Please design the upright of a wheeled stand for a 29 kg robot arm. Datum: the top of the steel deck, z = 0.

- Below: the deck, 20 mm thick, with four M12 x 45 screws coming up through it on a 40 x 40 mm square about the centre.
- Above: a round plate, its underside at z = 585, held by four M12 x 30 screws on the same square. They have 7.5 mm of plate under their heads.
- Two opposite sides: an angle bracket each, 78 mm wide, with M8 T-nuts for 8 mm slots, 20 mm either side of the centre line, 25 and 62 mm above the deck.

A hard stop of the arm bends the upright, at the deck, with up to about 700 N m, in any direction. Customers will want to clamp sensors and cable clips anywhere on it. It is used indoors, with knocks. 1,500 a year.

T-nuts on two sides and clips anywhere point to slotted profile, so no shape has to be tooled. I take 80 x 80 mm in 6063-T6 on a 40 mm grid, with two 8 mm slots on every side, sawn to 585 mm and anodised.

The profile's four 10.2 mm cores already lie on the 40 mm square. Both ends are tapped M12 straight into them, 30 mm deep. The lower screws reach in 45 − 20 = 25 mm and the upper ones 22.5 mm, so neither bottoms.

If the upright tips about one edge, the two far screws act 60 mm from it. Leaving out the brackets and the near pair, each takes 700 / (2 × 0.06) = 5.8 kN, which is light for an M12 thread of that depth, even in aluminium. The hollow chambers save weight where bending needs little metal.

CAD program (build123d, mm):

```python
"""Column."""

from types import SimpleNamespace as Sizes
from build123d import *

COLUMN = Sizes(side=80, h=585, grid=40, slot=8, lip=4.5, deep=12.2, chamber=20, core=10.2, thread=30)  # 40 series profile, slot 8


def grid(x, y, z=0):
    return [Pos(i * x / 2, k * y / 2, z) for i in (-1, 1) for k in (-1, 1)]


COLUMN_CORES = grid(COLUMN.grid, COLUMN.grid)


def column_section():
    c, face = COLUMN, COLUMN.side / 2
    half = [(face + 1, c.slot / 2), (face - c.lip, c.slot / 2), (face - c.lip, c.chamber / 2), (face - c.lip - 2.5, c.chamber / 2), (face - c.deep, c.slot / 2 + 0.8)]
    with BuildSketch() as section:
        RectangleRounded(c.side, c.side, 4)
        with Locations([Rot(0, 0, 90 * k) * Pos(0, side * c.grid / 2) for k in range(4) for side in (-1, 1)]):
            Polygon(*half, *[(x, -y) for x, y in reversed(half)], align=None, mode=Mode.SUBTRACT)
        with Locations(COLUMN_CORES):
            Circle(c.core / 2, mode=Mode.SUBTRACT)
        with PolarLocations(26, 4):
            RectangleRounded(21, 14, 2, mode=Mode.SUBTRACT)
        RectangleRounded(25, 25, 3, mode=Mode.SUBTRACT)
    return section.sketch


with BuildPart() as column:
    extrude(column_section(), COLUMN.h)
    with Locations((0, 0, 0), (0, 0, COLUMN.h)), Locations(COLUMN_CORES):
        Hole(12 / 2, COLUMN.thread)

result = column.part
```
